- Closes the front of a small air cylinder, guides its rod and stops its piston. Datum: the housing's front face, depths inward.
- Housing: 13 mm seat to 3.6, then a 30° cone down to a 12 mm bore.
- A circlip at 1.5 to 2.5 holds the collar in; its lugs leave an 8.8 mm opening.
- Rod: 5.96 mm, sliding at up to 500 mm/s. Its spanner flats run out at 0.48 when drawn in.
- Seals to carry: a 6 x 9 x 2.3 mm U-cup on the rod and a 10 x 1 mm O-ring against the bore.
- The piston's 8 mm boss stops at 8.0 with 0.022 J.
- A 1 mm air passage enters the bore at 7.5 to 8.5 and must stay open.
- Thrust: 170 N at proof pressure, toward the circlip.
- Dry filtered air, greased once; side loads are guided elsewhere.
- 50,000 a year.

Every surface is round about one axis, so the collar is turned from 6061-T6 bar. The guide bore and both grooves are cut in one chucking, which keeps them true to each other. It is then anodised and carries the rod directly; with guided loads a bush is not worth its cost.

The rod needs guide length, so a 7.6 mm nose reaches forward through the circlip and clears its lugs by 0.6 mm. That spreads the guide over 7.5 mm, seal groove included. Behind the nose, a 12.9 mm flange takes the ring's thrust on a nearly square edge, and an 11.93 mm pilot centres the collar.

The U-cup sits in a 9 x 2.5 mm groove. The O-ring's 10.4 mm groove squeezes its cord by 20 %. The two grooves overlap by 0.6 mm in length, with 0.7 mm of metal between them. The last 0.9 mm is relieved to 10.8 mm to let the air past.

The model, in build123d:

```python
"""Collar, built about z with its front face on z = 0 and the piston toward -z.

That face lies 0.5 mm behind the housing's front face, from which the sizes ending in _AT are depths.
"""

import math
from build123d import *

BORE = 12
LEAD_IN = 30  # degrees to the axis, on the cone behind the flange, as in the housing
EDGE, CHAMFER = 0.2, 0.3  # broken edges; chamfers where one piece enters another
SEAT_D = 13
RING_AT = 1.5
RING_T = 1
GUIDE_D = 6  # reamed H7
NOSE_D, NOSE_L = 7.6, 2
FLANGE_D, FLANGE_L = SEAT_D - 0.1, 1  # a cone like the body's follows it
PILOT_D = BORE - 0.07  # centres the collar in the bore, with room for the anodising
RELIEF_D, RELIEF_L = 10.8, 0.9  # lets the front port's air past the collar
COLLAR_L = 7.5
COLLAR_AT = RING_AT + RING_T - NOSE_L
ROD_GROOVE_AT, ROD_GROOVE_D, ROD_GROOVE_W = 3.3, 9, 2.5  # for a 6 x 9 U-cup
GASKET_GROOVE_AT, GASKET_GROOVE_D, GASKET_GROOVE_W = 5.2, 10.4, 1.3  # squeezes the cord by 20 %


def lead_in_length(d_large, d_small):
    """Length of the cone between two diameters."""
    return (d_large - d_small) / 2 / math.tan(math.radians(LEAD_IN))


def rim(part, d, z):
    """The round edge of that diameter at that height."""
    return part.edges().filter_by(GeomType.CIRCLE).sort_by(lambda e: abs(2 * e.radius - d) + abs(e.arc_center.Z - z))[0]


shoulder, relief = -NOSE_L - FLANGE_L, RELIEF_L - COLLAR_L
pilot = shoulder - lead_in_length(FLANGE_D, PILOT_D)
with BuildPart() as collar:
    with BuildSketch(Plane.XZ):  # air relief, pilot, cone, flange and nose
        Polygon((GUIDE_D / 2, 0), (GUIDE_D / 2, -COLLAR_L), (RELIEF_D / 2, -COLLAR_L), (RELIEF_D / 2, relief), (PILOT_D / 2, relief),
                (PILOT_D / 2, pilot), (FLANGE_D / 2, shoulder), (FLANGE_D / 2, -NOSE_L), (NOSE_D / 2, -NOSE_L), (NOSE_D / 2, 0), align=None)
    revolve(axis=Axis.Z)
    chamfer([rim(collar, d, z) for d, z in ((NOSE_D, 0), (GUIDE_D, 0), (RELIEF_D, -COLLAR_L))], EDGE)
    chamfer(rim(collar, FLANGE_D, -NOSE_L), EDGE / 2)  # nearly square, for the ring to bear on
    chamfer([rim(collar, GUIDE_D, -COLLAR_L), rim(collar, PILOT_D, relief)], CHAMFER)  # lead-ins for rod and bore
    with BuildSketch(Plane.XY.offset(COLLAR_AT - ROD_GROOVE_AT)):  # rod seal groove
        Circle(ROD_GROOVE_D / 2)
    extrude(amount=-ROD_GROOVE_W, mode=Mode.SUBTRACT)
    with BuildSketch(Plane.XY.offset(COLLAR_AT - GASKET_GROOVE_AT)):  # gasket groove
        Circle(FLANGE_D / 2)
        Circle(GASKET_GROOVE_D / 2, mode=Mode.SUBTRACT)
    extrude(amount=-GASKET_GROOVE_W, mode=Mode.SUBTRACT)

result = collar.part
```
